Four of these fix the chain legs of a lifting tackle to an engine, so 40,000 are needed a year. Each hangs on a welded link of 8 mm wire, 21 mm wide and 44 mm long inside, which it shares with a 6 mm chain. The engine offers an M10 or M12 bolt, with a washer up to 24 mm across, on a face that lies either along the pull or square to it. One leg may carry 4 kN, and mechanics don't always tighten the bolt fully. Oil, grit and damp are normal.

Two directions of face call for an angle with a bolt hole in each arm. It is 102 mm tall with a 45 mm foot, 35 mm wide and 6 mm thick, with 13 mm holes for either bolt and for the link.

The foot is the hard case. Both bolt holes lie 28 mm from the heel, as near the bend as a 24 mm washer still lies flat. Beside a tight M12 head, 4,000 x 16 / 210 gives 305 MPa. With a slack bolt, the whole 25 mm lever acts across the hole: 4,000 x 25 / 132 = 760 MPa. Structural steel would fold, so I use C45, hardened and tempered to yield at about 950 MPa.

It is stamped and bent from soft strip, with an inner radius of 9 mm, one and a half thicknesses, to avoid cracks. Hardening follows, then zinc. The outer corners are rounded by 3 mm.

The model, in OpenSCAD:

```openscad
// Bracket. It hangs from the origin, the middle of its top hole; the foot points to -Y.

$fn = 96;

BRACKET_L = 102;
BRACKET_FOOT = 45;
BRACKET_W = 35;
BRACKET_T = 6;
BRACKET_CORNER = 3;
BRACKET_R = 1.5 * BRACKET_T;  // the least that C45 bends to
BRACKET_HOLE_D = 13;
BRACKET_EYE = 17;
BRACKET_HOLE = 28;  // from the heel, in leg and foot: as near the bend as a 24 mm washer lies flat, to keep the lever short

sole = BRACKET_EYE - BRACKET_L;
toe = BRACKET_T / 2 - BRACKET_FOOT;
eps = 0.01;

module leg_holes() {
    for (z = [0, sole + BRACKET_HOLE])
        translate([0, 0, z])
            rotate([90, 0, 0])
                cylinder(d = BRACKET_HOLE_D, h = 2 * BRACKET_T, center = true);
}

module foot_hole() {
    translate([0, BRACKET_T / 2 - BRACKET_HOLE, sole])
        cylinder(d = BRACKET_HOLE_D, h = 4 * BRACKET_T, center = true);
}

// Side view: Y to the right, Z up
module profile() {
    bend = [-BRACKET_T / 2 - BRACKET_R, sole + BRACKET_T + BRACKET_R];
    step = 360 / $fn;
    polygon(concat(
        [[BRACKET_T / 2, BRACKET_EYE]],
        [for (a = [0 : -step : -90]) bend + (BRACKET_R + BRACKET_T) * [cos(a), sin(a)]],
        [[toe, sole], [toe, sole + BRACKET_T]],
        [for (a = [-90 : step : 0]) bend + BRACKET_R * [cos(a), sin(a)]],
        [[-BRACKET_T / 2, BRACKET_EYE]]
    ));
}

// Waste outside a rounded corner whose tip is at the origin
module corner() {
    translate([-BRACKET_CORNER, -BRACKET_CORNER])
        difference() {
            square(BRACKET_CORNER + eps);
            circle(BRACKET_CORNER);
        }
}

module corners() {
    for (side = [0, 1])
        mirror([side, 0, 0]) {
            // top of the leg
            translate([BRACKET_W / 2, 0, BRACKET_EYE])
                rotate([90, 0, 0])
                    linear_extrude(BRACKET_T + 2 * eps, center = true)
                        corner();
            // end of the foot
            translate([BRACKET_W / 2, toe, sole - eps])
                linear_extrude(BRACKET_T + 2 * eps)
                    mirror([0, 1])
                        corner();
        }
}

module bracket() {
    difference() {
        rotate([90, 0, 90])
            linear_extrude(BRACKET_W, center = true)
                profile();
        corners();
        leg_holes();
        foot_hole();
    }
}

bracket();
```
